Under the deck of a small duct crawler hang two steel tubes, 40 mm outside with a 1.35 mm wall, whose top lines touch the deck's underside. This part places a tube to about 0.1 mm before welding: it stands in an 11 mm hole in the tube's crest and in a 12 mm hole through the 6.35 mm deck above. That hole is countersunk at 90° to 15 mm on both faces: on top for the weld to the deck, below to clear the weld to the tube. Afterwards it must be a closed passage, at some of its places, for two motor leads in a soft sleeve 9 mm outside. A motor slides through the tube's 37.3 mm bore, so nothing may stand into it. Nothing may stand above the deck's top either. Reckon with 150 N sideways on one piece, in dust and damp; 600 are needed a year.

One hollow turned piece does both jobs, locating the tube and leading the wires. It is S235, which welds readily to deck and tube.

A 10.95 mm spigot drops into the tube's hole, and the shoulder above it rests on the tube's crest. The spigot is 1.25 mm long against a 1.35 mm wall, so it ends 0.1 mm short of the bore and the motor passes. The 11.9 mm body fills the deck's hole with 0.1 mm of play. At 6 mm long it stays 0.35 mm below the deck's top, which together with the countersink, 1.5 mm deep, leaves room for a weld that can be dressed flush.

The 9.1 mm bore takes the 9 mm sleeve. Both its ends are chamfered by 0.4 mm, so that no sharp edge meets the leads. The thinnest ring, at the spigot, has 29 mm², so 150 N shears it with only 5 MPa.

CAD program (build123d, mm):

```python
"""Tube dowel."""

from build123d import *

LEAD = 0.4  # chamfer of the bore's two ends and of the body's top edge
DOWEL_D = 11.9
DOWEL_L = 6
DOWEL_BORE = 9.1
DOWEL_SPIGOT_D = 10.95
DOWEL_SPIGOT_L = 1.25


def section(*points):
    """Half section of a turned shape, from (diameter, z) corners."""
    with BuildSketch(Plane.XZ, mode=Mode.PRIVATE) as sketch:
        Polygon(*[(d / 2, z) for d, z in points], align=None)
    return sketch.sketch


foot, mouth = -DOWEL_SPIGOT_L, DOWEL_BORE + 2 * LEAD
with BuildPart() as dowel:
    revolve(section(
        (mouth, foot), (DOWEL_SPIGOT_D, foot), (DOWEL_SPIGOT_D, 0), (DOWEL_D, 0), (DOWEL_D, DOWEL_L - LEAD), (DOWEL_D - 2 * LEAD, DOWEL_L),
        (mouth, DOWEL_L), (DOWEL_BORE, DOWEL_L - LEAD), (DOWEL_BORE, foot + LEAD)), Axis.Z)

result = dowel.part
```
